- Fixes one end of a sheet-metal valve box to the tubular rail of a control panel's handle.
- Rail: straight steel tube, 22 mm across, parallel to the box's end wall, its axis 17 mm from it. Heights are from that axis.
- End wall: 104 mm wide, with two M5 clinch nuts at height −26, 22 mm each side of the middle.
- A tube grommet, 33 mm across, sits in the middle of the wall at height −55.
- Load: half of a box of about 3 kg, plus thumb pushes on its levers.
- The box must come off for service; the tab stays on the rail.
- 160 a year.

Rail and box leave a 6 mm gap, so a flat 6 mm plate fills it: one face touches the tube, the other lies on the box. No bend or spacer is needed, and S235 welds readily to the steel rail.

The tab is 64 mm wide and 40 mm high. It rises 4 mm above the rail's axis, so the tube can be welded along both sides of the line of contact. Its lower edge at −36 stays 2.5 mm clear of the grommet.

Two 5.5 mm holes match the clinch nuts. At that height the screw heads sit more than 10 mm below the tube, so a key reaches them straight past the rail. The lower corners have a 4 mm radius, since hands come near them. Outline and holes are laser-cut together.

The part in build123d (millimetres):

```python
"""Handle tab."""

from math import radians, tan
from build123d import *

TAB_T = 6
TAB_SCREW = (22, -26)
CLEAR = {3: 3.4, 4: 4.5, 5: 5.5, 6: 6.6, 8: 9, 10: 11, 12: 13.5, 16: 18}
UP = (0, 0, 1)
SIDES = (1, -1)
ON_BASE = (Align.CENTER, Align.CENTER, Align.MIN)


def outline(*corners):
    """A flat outline through corners (x, y) or (x, y, radius)."""
    with BuildSketch(mode=Mode.PRIVATE) as sketch:
        points = [c[:2] for c in corners]
        area = sum(a[0] * b[1] - a[1] * b[0] for a, b in zip(points, points[1:] + points[:1]))
        Polygon(*(points if area > 0 else points[::-1]), align=None)
        for corner in corners:
            if len(corner) > 2:
                fillet(sketch.vertices().sort_by_distance(corner[:2])[0], corner[2])
    return sketch.sketch


def both_halves(*corners):
    """The corners of the right half, and their mirror image."""
    return [*corners, *((-c[0], *c[1:]) for c in reversed(corners))]


def at(point, axis=UP):
    return Plane(origin=point, z_dir=axis).location


def bore(points, way, diameter, depth, blind=False):
    """Holes from the points along the way; a blind one ends in the drill's point."""
    with Locations(*(at(p, way) for p in points)):
        Cylinder(diameter / 2, depth, align=ON_BASE, mode=Mode.SUBTRACT)
        if blind:
            with Locations((0, 0, depth)):
                Cone(diameter / 2, 0, diameter / 2 / tan(radians(59)), align=ON_BASE, mode=Mode.SUBTRACT)


def pierce(points, diameter, thickness):
    bore([(x, y, 0) for x, y in points], UP, diameter, thickness)


with BuildPart() as p:
    extrude(outline(*both_halves((32, TAB_SCREW[1] - 10, 4), (32, 4))), TAB_T)
    pierce([(s * TAB_SCREW[0], TAB_SCREW[1]) for s in SIDES], CLEAR[5], TAB_T)

result = p.part
```
